Please design the limb that a swing servo carries on its upright shaft, with a gripper at its far end. Two a year.

Datum: shaft axis in the servo's top face, Z up, X outward. The servo's boss ends at z = 3. A nylon horn lies at z = 5.5 to 7: 7 mm round at the shaft, 4.6 mm round at x = 13.5, where a 1.6 mm screw comes up 3.5 mm past it. An M2 × 6 screw enters the shaft, which ends at z = 6.

The gripper axis runs along Y at x = 71, z = 49. From it, measured back toward the hub at 40° below level, two cheeks sit at y = ±7 from 17.15 to 44 mm, with 9 mm spigots, 1.3 high, at 28 and 2 mm screws at 41, ±4.4 across. A servo lead with a 5.5 × 3.2 mm plug must cross at 28. Board pads, 25 × 11, stick above and below at 31.5. A hanging cable needs a tie point.

The limb sees 0.1 N m of bending, proof 0.3.

The shaft is low and the gripper high, so the limb is a cranked beam from a 16 mm hub to a block between the cheeks. At two a year I print it in resin, hub down, which keeps supports off the cheek faces.

The horn lies in a pocket with 0.15 mm of play and a 0.4 mm lead-in. The shaft screw's head seats at z = 8.5, so 3.5 mm of thread engages. The horn screw's pilot stops at z = 11.2, inside the 12.6 mm top.

The block is 14 mm wide, with recesses for the spigots. A way of 3.7 × 6 mm goes right through at 28 mm and passes the plug end on.

The beam is 14 mm wide and about 5.6 thick. Two 1.4 mm holes take twine for the cable. They are the weak section: 11.2 × 5.6²/6 = 58 mm³, so 300 N mm gives about 5 MPa, which printed resin carries easily.

The model, in CadQuery:

```python
"""Limb B. Origin in the deck of the swing servo."""

import math
import cadquery as cq

CASE_L = 23
CASE_NOSE = 6
HORN_HUB_D = 7
HORN_TOP = 7
HORN_L = 13.5
HORN_TIP_D = 4.6
SHAFT_SEAT, HORN_PILOT = 8.5, 4.2  # the seat of the shaft screw and the depth of the horn screw's pilot
FIT = 0.15
LEAD_IN = 0.4
M16_PILOT = 1.35
M2_CLEAR = 2.2
M2_PILOT = 1.7
M2_HEAD = 4.4
BOX_W = 16
BLOCK_W, BLOCK_END = 14, 44
EYE_X = 28
WAY_L, WAY_H, WAY_R = 3.7, 6, 0.6  # the way for a servo lead and its plug through gripper B
SPIGOT_D, SPIGOT_H = 9, 1.3
CHEEK_SCREWS = [(41, -4.4), (41, 4.4)]
WINDOW_XS, WINDOW_L, WINDOW_H, WINDOW_R = (20.4, 36), 3.4, 12, 1
BLOCK_START = CASE_L - CASE_NOSE + FIT
HUB_FACE = 4
LIMB_B_X, LIMB_B_Z, LIMB_B_BEND = 71, 49, 40
SWING_HUB_D, SWING_HUB_TOP, BEAM_KNEE, BEAM_CHIN, BEAM_T, BEAM_DROP = 16, 12.6, 18, 6.5, 5.6, 1.5
TIE_X, TIE_YS, TIE_HOLE_D = 49, (1.5, 4.5), 1.4  # two holes in the beam, in the gripper's frame, for the tether's tie
GRIPPER_ON_B = (
    cq.Location((LIMB_B_X, 0, LIMB_B_Z))
    * cq.Location((0, 0, 0), (0, 0, 1), 180)
    * cq.Location((0, 0, 0), (0, 1, 0), LIMB_B_BEND)
)


def horn_outline(workplane, grow=0.0):
    return tapered_outline(workplane, HORN_HUB_D / 2 + grow, HORN_TIP_D / 2 + grow, HORN_L)


def tapered_outline(workplane, root, tip, length):
    """Two circles, at the origin and along X, and the tangents between them."""
    sin = (root - tip) / length
    cos = math.sqrt(1 - sin**2)
    return (
        workplane.moveTo(length + tip * sin, tip * cos)
        .lineTo(root * sin, root * cos)
        .threePointArc((-root, 0), (root * sin, -root * cos))
        .lineTo(length + tip * sin, -tip * cos)
        .threePointArc((length + tip, 0), (length + tip * sin, tip * cos))
        .close()
    )


def horn_seat():
    """The seat of a horn in a link: the pocket with its lead-in, the shaft screw's counterbore and the horn screw's pilot."""
    face = cq.Workplane(origin=(0, 0, HUB_FACE))
    pocket = horn_outline(face, FIT).extrude(HORN_TOP - HUB_FACE)
    wide = horn_outline(cq.Workplane(origin=(0, 0, HUB_FACE)), FIT + LEAD_IN)
    lead_in = horn_outline(wide.workplane(offset=LEAD_IN), FIT).loft()
    shaft = cq.Workplane(origin=(0, 0, HORN_TOP)).circle(M2_CLEAR / 2).extrude(SHAFT_SEAT - HORN_TOP)
    head = cq.Workplane(origin=(0, 0, SHAFT_SEAT)).circle(M2_HEAD / 2).extrude(SWING_HUB_TOP - SHAFT_SEAT)
    pilot = cq.Workplane(origin=(HORN_L, 0, HORN_TOP)).circle(M16_PILOT / 2).extrude(HORN_PILOT)
    return pocket.union(lead_in).union(shaft).union(head).union(pilot)


def lead_way():
    """In the gripper's frame: the way for a lead and its plug, through the block."""
    return cq.Workplane(origin=(EYE_X, 0, 0)).box(WAY_L, BLOCK_W, WAY_H).edges("|Y").fillet(WAY_R)


def gripper_block():
    """The end of a limb that lies between the cheeks of two finger housings."""
    windows = (
        cq.Workplane()
        .pushPoints([(x, 0) for x in WINDOW_XS])
        .box(WINDOW_L, BLOCK_W, WINDOW_H)
        .edges("|Y")
        .fillet(WINDOW_R)
    )
    block = (
        cq.Workplane(origin=((BLOCK_START + BLOCK_END) / 2, 0, 0))
        .box(BLOCK_END - BLOCK_START, BLOCK_W, BOX_W)
        .cut(windows)
        .copyWorkplane(cq.Workplane("XZ", origin=(0, -BLOCK_W / 2, 0)))
        .pushPoints(CHEEK_SCREWS)
        .hole(M2_PILOT)
    )
    for side in (-1, 1):
        spigot = (
            cq.Workplane("XZ", origin=(EYE_X, side * BLOCK_W / 2, 0))
            .circle(SPIGOT_D / 2 + FIT)
            .extrude(side * (SPIGOT_H + 2 * FIT))
        )
        block = block.cut(spigot)
    return block.cut(lead_way())


roots = [
    (GRIPPER_ON_B * cq.Location((BLOCK_END - LEAD_IN, 0, side * BEAM_T / 2 - BEAM_DROP))).toTuple()[0]
    for side in (-1, 1)
]

# Cranked beam from the hub to the gripper block
beam = (
    cq.Workplane("XZ", origin=(0, BLOCK_W / 2, 0))
    .polyline([
        (0, HUB_FACE),
        (SWING_HUB_D / 2, HUB_FACE),
        (BEAM_KNEE + BEAM_DROP, BEAM_CHIN),
        *[(root[0], root[2]) for root in roots],
        (BEAM_KNEE, SWING_HUB_TOP),
        (0, SWING_HUB_TOP),
    ])
    .close()
    .extrude(BLOCK_W)
)
hub = cq.Workplane(origin=(0, 0, HUB_FACE)).circle(SWING_HUB_D / 2).extrude(SWING_HUB_TOP - HUB_FACE)
tie_holes = (
    cq.Workplane(origin=(0, 0, -BOX_W / 2))
    .pushPoints([(TIE_X, y) for y in TIE_YS])
    .circle(TIE_HOLE_D / 2)
    .extrude(BOX_W)
)

result = (
    beam.union(hub)
    .union(cq.Workplane(obj=gripper_block().val().moved(GRIPPER_ON_B)))
    .cut(cq.Workplane(obj=tie_holes.val().moved(GRIPPER_ON_B)))
    .cut(horn_seat())
)
```
